The electronics of an underwater vehicle stand on this shelf, 12 a year. Sizes are in mm, measured aft from the rack's front plate.

It lies on two 10 square rails, 140 apart, with M4 threads at 25, 225, 425, 625 and 805. Frames 10 thick rise past it at 198, 400 and 600, beyond 56 each side of centre; a fourth closes the space at 830. The hull leaves 157 of width.

Centres and M3 screw patterns (half spacings, along x across): plug 25, 7 x 40.5; sonar unit 163, 42 x 40.5; computer 515, 47 x 42.5; battery 655, 14 to starboard, 28 x 26.5. A modem hangs below at 143, 32 x 40.5; its leads rise at 73. A circuit board stands on pressed-in posts, 4.2 across, at 310, 60 x 40. Battery leads rise at 230, 430 and 647, 34 to port, in 18 mm grommets. The load is about 1.5 kg; keep weight off the top.

The load is light and the rails support both long edges, so a flat 3 mm sheet of 5052 is enough. Three millimetres also gives an M3 screw six turns of thread, so the units need no nuts underneath.

The sheet is 819 x 150 mm, which clears the hull by 3.5 mm each side and stops 4 mm short of the front plate. Slots 14 mm wide let the frames rise past its edges.

Weight up here costs stability. I cut three windows, under the circuit board, under the sonar unit and just ahead of that unit. They save about 0.1 kg, and the last also passes the modem's leads.

The laser cuts the outline, windows and larger holes in one pass. Twenty M3 holes are then drilled and tapped. Nothing is bent, so the hole pattern stays as accurate as the cut.

The model, in CadQuery:

```python
"""Deck. x runs forward from the vehicle's tail tip, so a place in the brief is RACK_TO (1595, the front plate's aft face) less x; y runs to port, and z up from the hull's axis."""

import cadquery as cq

CLEARANCE = {3: 3.4, 4: 4.5, 5: 5.5, 8: 9, 10: 11, 24: 26}  # ISO 273 medium


def corners(a, b):
    return [(i * a, j * b) for i in (-1, 1) for j in (-1, 1)]


RING_C = 1630
SCREW_SET = 11  # from seam to screws
SEAM_C = RING_C + SCREW_SET
SPIGOT_L = 40
DISC_X = (760, 995, 1195, 1397)
DISC_T = 10
HORN_Y = 56
RACK_PLATE_T = 6
RACK_TO = SEAM_C - SPIGOT_L - RACK_PLATE_T
BAYS = (878, 1095, 1295, 1498)
BATTERY_PLUG = (70, 34)
BATTERY_X = BAYS[:3]  # each pack stands on the lower rails, and slides out sideways under an upper one
RAIL = 10
UPPER_RAIL = (70, 15)
DECK_FROM, DECK_Z, DECK_T, DECK_W = 772, UPPER_RAIL[1] + RAIL / 2, 3, 150
DECK_SCREW_X = (790, 970, 1170, 1370, 1570)
RESERVE_X = 940
RESERVE_Y = -14
RESERVE = (72, 44, 22)
COMPUTER_X = 1080
COMPUTER = (110, 76, 40)
SONAR_UNIT_X = 1432
SONAR_UNIT = (100, 72, 28)
MODEM_STACK_X = 1452
MODEM_STACK = (80, 72, 34)
SECTION_PLUG_X, SECTION_PLUG = 1570, (30, 72, 20)
UNIT_FLANGE = 9
UNIT_TAP = 3  # M3, tapped through
STANDOFF_D = 4.2
POWER_BOARD_X = 1285
POWER_BOARD_SCREWS = corners(60, 40)


def unit_screws(size):
    return corners(size[0] / 2 - 8, size[1] / 2 + UNIT_FLANGE / 2)


DECK_UNITS = [
    (RESERVE_X, RESERVE_Y, RESERVE),
    (COMPUTER_X, 0, COMPUTER),
    (SONAR_UNIT_X, 0, SONAR_UNIT),
    (SECTION_PLUG_X, 0, SECTION_PLUG),
    (MODEM_STACK_X, 0, MODEM_STACK),
]
DECK_TAPS = [(x + u, y + v) for x, y, size in DECK_UNITS for u, v in unit_screws(size)]
DECK_STANDOFFS = [(POWER_BOARD_X + x, y) for x, y in POWER_BOARD_SCREWS]
DECK_WINDOWS = [(POWER_BOARD_X, 104, 64), (SONAR_UNIT_X, 70, 60), (1522, 36, 64)]  # station, length, width; they save top weight, and the last passes the modem's leads
DECK_LEAD_HOLES, GROMMET_D = [(x + BATTERY_PLUG[0], BATTERY_PLUG[1]) for x in BATTERY_X], 18  # the grommets pass the packs' XT30 plugs


def rounded_plate(centres, length, width, radius):
    """Plates of the deck's thickness and height, with rounded corners."""
    return (
        cq.Workplane("XY", origin=(0, 0, DECK_Z))
        .pushPoints(centres)
        .rect(length, width)
        .extrude(DECK_T)
        .edges("|Z")
        .fillet(radius)
    )


deck_l = RACK_TO - DECK_FROM - 4
deck = rounded_plate([(DECK_FROM + deck_l / 2, 0)], deck_l, DECK_W, 4)

horn_notches = [(x, s * DECK_W / 2) for x in DISC_X[1:] for s in (-1, 1)]
deck = deck.cut(rounded_plate(horn_notches, DISC_T + 4, DECK_W - 2 * HORN_Y + 2, 1.5))

for x, length, width in DECK_WINDOWS:
    deck = deck.cut(rounded_plate([(x, 0)], length, width, 8))

deck_screws = [(x, s * UPPER_RAIL[0]) for x in DECK_SCREW_X for s in (-1, 1)]
for places, d in (
    (deck_screws, CLEARANCE[4]),
    (DECK_LEAD_HOLES, GROMMET_D),
    (DECK_TAPS, UNIT_TAP),
    (DECK_STANDOFFS, STANDOFF_D),
):
    deck = deck.pushPoints(places).circle(d / 2).cutBlind(DECK_T)

result = deck
```
